Inside a liquid cold plate, this piece splits 0.75 l/min of water and glycol into even jets on a field of copper fins, whose tips lie 1.4 mm below it. The coolant comes from a header 14 x 51 mm above it and must leave through a window 7 x 51.4 mm in the rubber mat that carries it, both centred on the origin. A rib 1 mm wide surrounds the piece; its centre line runs through (-12, -27.2), (12, -27.2), (12, 27.2), (-1.5, 27.2), (-14.5, 41.1), (-19.55, 41.1), (-19.55, 27) and (-12, 20), with corners rounded by 1 to 3 mm. In the leg at the rear left it must also keep a loose clip above it from dropping out. The whole cold plate, jets included, may cost 0.25 bar, the coolant is filtered to 25 microns, and 20,000 are needed a year.

Even jets need a pressure drop at the holes that outweighs any difference along the header. With 39 holes of 0.3 mm, 2.76 mm2 in all, the coolant leaves at 4.5 m/s and loses about 0.19 bar, which leaves 0.06 bar for the rest of its way through the cold plate. The holes are twelve times the filter's mesh. Half the diameter would take four times as many holes, each to be pierced.

I laser cut the plate from 0.3 mm stainless 316 foil and passivate it; the holes are then no finer than the sheet is thick. Over the 7 mm window, 0.2 bar bends it to only about 8 MPa.

The holes stand in three rows 2.4 mm apart, at a pitch of 3.9 mm, each row shifted by a third, so the jets spread along the window. The outline follows the rib with 0.2 mm of play. Its leg closes the floor under the clip, and lets the plate go in one way only.

CAD program (CadQuery, mm):

```python
"""Nozzle plate. It lies inside the rib along BEAD_LINE, and fits one way only."""

import cadquery as cq

NOZZLE_T, NOZZLE_PLAY = 0.3, 0.2
JET_D = 0.3
JET_ROW, JET_PITCH = 2.4, 3.9
JETS = [(JET_ROW * i, JET_PITCH * (j + i / 3)) for i in range(-1, 2) for j in range(-6, 7)]
BEAD_W = 1
BEAD_X = 12
BEAD_Y = 27.2
BEAD_LEG = (-19.55, 41.1)
BEAD_LINE = [(-BEAD_X, -BEAD_Y, 2), (BEAD_X, -BEAD_Y, 2), (BEAD_X, BEAD_Y, 2), (-1.5, BEAD_Y, 3), (-14.5, BEAD_LEG[1], 3), (*BEAD_LEG, 1), (BEAD_LEG[0], 27, 2), (-BEAD_X, 20, 3)]


def outline(corners, grow=0):
    """A polygon of corners (x, y, radius), grown outward."""
    wire = cq.Wire.makePolygon([cq.Vector(x, y, 0) for x, y, r in corners], close=True)
    for x, y, r in corners:
        if r:
            corner = min(wire.Vertices(), key=lambda v: (v.Center() - cq.Vector(x, y, 0)).Length)
            wire = wire.fillet2D(r, [corner])
    if grow:
        wire = wire.offset2D(grow)[0]
    return wire


jets = cq.Workplane("XY").pushPoints(JETS).circle(JET_D / 2).extrude(NOZZLE_T)

result = (
    cq.Workplane("XY")
    .add(outline(BEAD_LINE, -BEAD_W / 2 - NOZZLE_PLAY))
    .toPending()
    .extrude(NOZZLE_T)
    .cut(jets)
)
```
